- Closes a cable window in the side of a robot's cast iron column, and carries the fitting where a conduit leaves.
- Datum: the window's lower front corner; x runs to the rear, z up.
- Window corners: (0, 0), (268, 0), (284, 110) and (0, 110), rounded by 12 mm. The wall is 12 mm thick, and its outer face is flat for at least 25 mm all round.
- Conduit fitting: centre at (194, 63), with an M63 x 1.5 stem 16 mm long, a collar of 84 mm outside and a lock nut of 80 mm diameter, 8 mm thick, inside.
- Load: the tug of a conduit that is clamped again further along.
- Weld spatter and dust outside. It comes off whenever cables are changed.
- 800 a year.

A flat plate does this job, because the column's face is flat and the fitting brings its own collar and nut. I cut it by laser from 2.5 mm S235 and powder coat it.

The outline follows the window, with a leaning rear edge too, and overlaps it by at least 18 mm. That leaves room for four M6 screws near the corners, in 6.6 mm holes, with their threads in the 12 mm iron wall. Four screws are quick to undo for cable work.

The fitting's hole is 63.5 mm, which clears the M63 stem. Plate and nut together take 10.5 mm of the 16 mm stem, so the nut is fully engaged. The 80 mm nut lies wholly inside the window opening, so the plate can be lifted off with fitting and nut still on it.

The part in build123d (millimetres):

```python
"""Column cover, drawn in the robot's axes: x runs to the front, z up from the floor. The brief's datum lies at x = -82, z = 592, on the wall's outer face at y = -215."""

import math
from typing import NamedTuple
from build123d import *

X = Vector(1, 0, 0)
Y = Vector(0, 1, 0)
PITCH = {3: 0.5, 4: 0.7, 5: 0.8, 6: 1, 8: 1.25, 10: 1.5, 12: 1.75, 16: 2, 24: 3}  # by thread size: pitch, clearance hole, counterbore
CLEARANCE = {3: 3.4, 4: 4.5, 5: 5.5, 6: 6.6, 8: 9, 10: 11, 12: 13.5, 16: 17.5}
SINK = {5: 10, 6: 11, 8: 15, 10: 18, 12: 20, 16: 26}


def facing(origin, way, x=None):
    """A plane whose z points that way."""
    return Plane(Vector(origin), x_dir=x or (Y if abs(Vector(way).X) > 0.99 else X - Vector(way) * Vector(way).X), z_dir=way)


def side(y):
    """The plane at y in which x and z are drawn; its normal is -y."""
    return Plane.XZ.offset(-y)


def put(origin, way, x=None):
    return facing(origin, way, x).location


def spot(frame, *point):
    return (frame * Pos(*point)).position


def aim(frame, way):
    return spot(frame, way) - frame.position


def corners(points):
    """The lines and arcs (start, middle or None, end) round points (u, v) or (u, v, radius)."""
    turns, path = [], []
    for before, point, after in zip(points[-1:] + points, points, points[1:] + points[:1]):
        here, radius = Vector(*point[:2]), point[2] if len(point) > 2 else 0
        u, v = (Vector(*before[:2]) - here).normalized(), (Vector(*after[:2]) - here).normalized()
        half = math.radians(u.get_angle(v)) / 2
        leg = radius / math.tan(half) if radius else 0
        turns.append((here + u * leg, here + (u + v).normalized() * (radius / math.sin(half) - radius) if radius else None, here + v * leg))
    for turn, following in zip(turns, turns[1:] + turns[:1]):
        if turn[1] is not None:
            path.append(turn)
        if (following[0] - turn[2]).length > 1e-6:
            path.append((turn[2], None, following[0]))
    return path


def anticlockwise(points):
    area = sum(a[0] * b[1] - b[0] * a[1] for a, b in zip(points, points[1:] + points[:1]))
    return points if area > 0 else points[::-1]


def edges_round(points):
    return [Edge.make_line(a, c) if b is None else Edge.make_three_point_arc(a, b, c) for a, b, c in corners(anticlockwise(points))]


def outline(points, plane=Plane.XY):
    return plane * Face(Wire(edges_round(points)))


class Holes(NamedTuple):
    """Like holes from these points along one way: drilled, flat (counterbored), reamed, tapped, countersunk as a notch, or a mouth that ends in the drill's point."""

    points: list
    way: Vector
    d: float
    depth: float
    kind: str = "drill"
    pitch: float = 0

    @property
    def core(self):
        return round(self.d - self.pitch + 0.001, 1) if self.kind == "tap" else self.d

    @property
    def drilled(self):
        return self.depth + 2.5 * self.pitch

    def moved(self, frame):
        return self._replace(points=[spot(frame, p) for p in self.points], way=aim(frame, self.way))

    def only(self, k):
        return self._replace(points=[self.points[k]])

    def places(self):
        return [put(p, -self.way) for p in self.points]

    def threads(self):
        return [{"male": False, "d": self.d, "pitch": self.pitch, "from": list(p), "to": list(p + self.way * self.depth)} for p in self.points]


def tapped(points, way, d, depth, pitch=0):
    return Holes([Vector(p) for p in points], way, d, depth, "tap", pitch or PITCH[d])


def bored(points, way, d, depth, kind="drill"):
    return Holes([Vector(p) for p in points], way, d, depth, kind)


NOTCH_PILOT, DRILL_POINT = 2.5, 118


class Bolts(NamedTuple):
    """Like screws: where their heads bear, the way they point, their size, and how much they clamp."""

    points: list
    way: Vector
    d: int
    length: int
    grip: float

    def moved(self, frame):
        return self._replace(points=[spot(frame, p) for p in self.points], way=aim(frame, self.way))

    def at(self, depth):
        return [Vector(p) + self.way * depth for p in self.points]

    def places(self, frame=Location()):
        return [frame * put(p, -self.way) for p in self.points]

    def clear(self, start=0, end=None):
        return bored(self.at(start), self.way, CLEARANCE[self.d], (end or self.grip) - start)

    def sunk(self, depth, d=0):
        return bored(self.at(-depth), self.way, d or SINK[self.d], depth, "flat")

    def tapped(self, depth=0):
        return tapped(self.at(self.grip), self.way, self.d, depth or self.length - self.grip + 2 * PITCH[self.d])


def drill(*groups):
    """Cuts holes in the part being built; a thread is plain, with its tap drill running on under it."""
    for holes in groups:
        r, core = holes.d / 2, holes.core / 2
        profile = [(0, 0), (r, 0), (r, holes.depth)] + ([(core, holes.depth), (core, holes.drilled)] if holes.pitch else []) + [(0, holes.drilled)]
        if holes.kind == "mouth":
            profile[-1] = (0, holes.depth + r / math.tan(math.radians(DRILL_POINT / 2)))
        if holes.kind == "notch":
            profile = [(0, -0.5), (r + 0.5, -0.5), (NOTCH_PILOT / 2, r - NOTCH_PILOT / 2), (NOTCH_PILOT / 2, holes.depth), (0, holes.depth)]
        cutter = Solid.revolve(outline(profile, Plane.XZ), 360, Axis.Z)
        add([cutter.moved(put(p, holes.way)) for p in holes.points], mode=Mode.SUBTRACT, clean=False)


BOX_FACE = -215
COVER, COVER_T = [(-366, 574, 6), (-393, 722, 6), (-62, 722, 6), (-62, 574, 6)], 2.5
COVER_BOLTS = Bolts([(x, BOX_FACE - COVER_T, z) for x, z in ((-358, 584), (-379, 711), (-72, 711), (-72, 584))], Y, 6, 12, COVER_T)
FITTING_STEM = 63
COLUMN_FITTING = put((-276, BOX_FACE - COVER_T, 655), -Y, Vector(-0.12, 0, -1).normalized())
COVER_HOLES = [COVER_BOLTS.clear(), bored([COLUMN_FITTING.position], Y, FITTING_STEM + 0.5, COVER_T)]

with BuildPart() as cover:
    extrude(outline(COVER, side(BOX_FACE)), COVER_T)
    drill(*COVER_HOLES)

result = cover.part
```
